This upright panel runs outward from the axis of a round cabinet, closes off its compartments and props the counter; one is required. In radius and height above the ground, the floor is at 77.5 mm with 40.2 mm slots at 120 and 320, a shelf's underside is at 444.5 with such a slot at 190, the counter's underside is at 718, and the wall, radius 496.8 to 498.3, has a 10 mm deep notch in its top edge, at 640. Above the shelf a tub needs everything inside radius 224, ribs cross at radius 285 down to 688 and at 470 down to 663, and at radius 485 a 6 mm beam, 16 mm high and 30 degrees off square, pushes up with 64 N.

The loads lie in the panel's own plane, so 1.5 mm card is enough, and one laser cut gives every level.

The panel stays low, at 444.5 mm, out to radius 226, which leaves the tub its way. There a riser begins. It stops at 663 mm under the first rib and reaches the counter at 718 mm only between radii 300 and 450, between the two ribs.

A lug at the outer edge, from 630 to 640 mm, enters the wall's notch and sets its height and angle. Chamfered tenons, 40 mm wide, locate floor and shelf.

The foot has a notch 8 mm wide and 16 mm high that straddles the slanted beam and holds it down. The bearing pressure there is 64 / (6.9 × 1.5) = 6 MPa on the card's edge, which should be tried on a sample.

The part in build123d (millimetres):

```python
"""Side, drawn lying flat: x is the radius, y the height above the ground, and z the thickness."""

from math import cos, radians, tan
from build123d import *

STOUT = 2
BOARD = 1.5
GLUE, PLAY = 0.1, 0.2
TENON_LEAD = 0.7
COUNTER_R, COUNTER_H, RIM_H = 500, 720, 100
RIM_Z = COUNTER_H - RIM_H
UNDER_Z = COUNTER_H - STOUT
RIB_H = 55
WALL_LAP = 20
LUG_H = 10
WALL_R, WALL_TOP = COUNTER_R - BOARD - PLAY, RIM_Z + WALL_LAP
WALL_IN = WALL_R - BOARD
CORE_R = WALL_IN - GLUE
DOOR_Z = 68
DOOR_PITCH = 190
DOOR_GAP = 2
DOOR_LEVELS = [DOOR_Z + k * DOOR_PITCH for k in range(3)]
CASTER_H = 70
PAD_T = 6
CASTER_BEAM_X = 420
CASTER_BEAM_END = 16
FLOOR_Z = CASTER_H + PAD_T
FLOOR_TOP = FLOOR_Z + BOARD
SIDE_ANGLE = 60
SIDE_START = 1.5
RISER_R, PROP_START, PROP_END = 226, 300, 450
TENON = 40
SIDE_TENONS = (120, 320)
SIDE_SHELF_TENONS = (190,)
SHELF_LEVELS = [z - DOOR_GAP - BOARD for z in DOOR_LEVELS[1:]]
SCREEN_TOP = UNDER_Z - RIB_H


def tenons(places, z, way):
    """Chamfered tenons, one board deep, that point up (1) or down (-1) from an edge at height z."""
    with BuildSketch() as tenon:
        Rectangle(TENON, BOARD, align=(Align.CENTER, Align.MIN))
        chamfer(tenon.vertices().group_by(Axis.Y)[-1], TENON_LEAD)
    with BuildSketch() as row:
        with Locations(*[(x, z) for x in places]):
            add(tenon.sketch, rotation=90 - 90 * way)
    return row.sketch


def partition_outline(start, floor_tenons, shelf_tenons):
    """Low under the upper shelf, where the tub passes, with a riser that clears the ribs and props the counter; its foot straddles the caster beam."""
    slope = radians(SIDE_ANGLE / 2)
    with BuildSketch() as outline:
        Polygon((start, FLOOR_TOP), (CORE_R, FLOOR_TOP), (CORE_R, WALL_TOP - LUG_H), (WALL_R, WALL_TOP - LUG_H), (WALL_R, WALL_TOP), (PROP_END, WALL_TOP),
                (PROP_END, UNDER_Z), (PROP_START, UNDER_Z), (PROP_START, SCREEN_TOP), (RISER_R, SCREEN_TOP), (RISER_R, SHELF_LEVELS[1]), (start, SHELF_LEVELS[1]), align=None)
        add(tenons(floor_tenons, FLOOR_TOP, -1))
        add(tenons(shelf_tenons, SHELF_LEVELS[1], 1))
        with Locations((CASTER_BEAM_X / cos(slope), FLOOR_TOP)):
            Rectangle(PAD_T / cos(slope) + BOARD * tan(slope) + PLAY, 2 * CASTER_BEAM_END, mode=Mode.SUBTRACT)
    return outline.sketch


with BuildPart() as part:
    extrude(partition_outline(SIDE_START, SIDE_TENONS, SIDE_SHELF_TENONS), amount=BOARD)

result = part.part
```
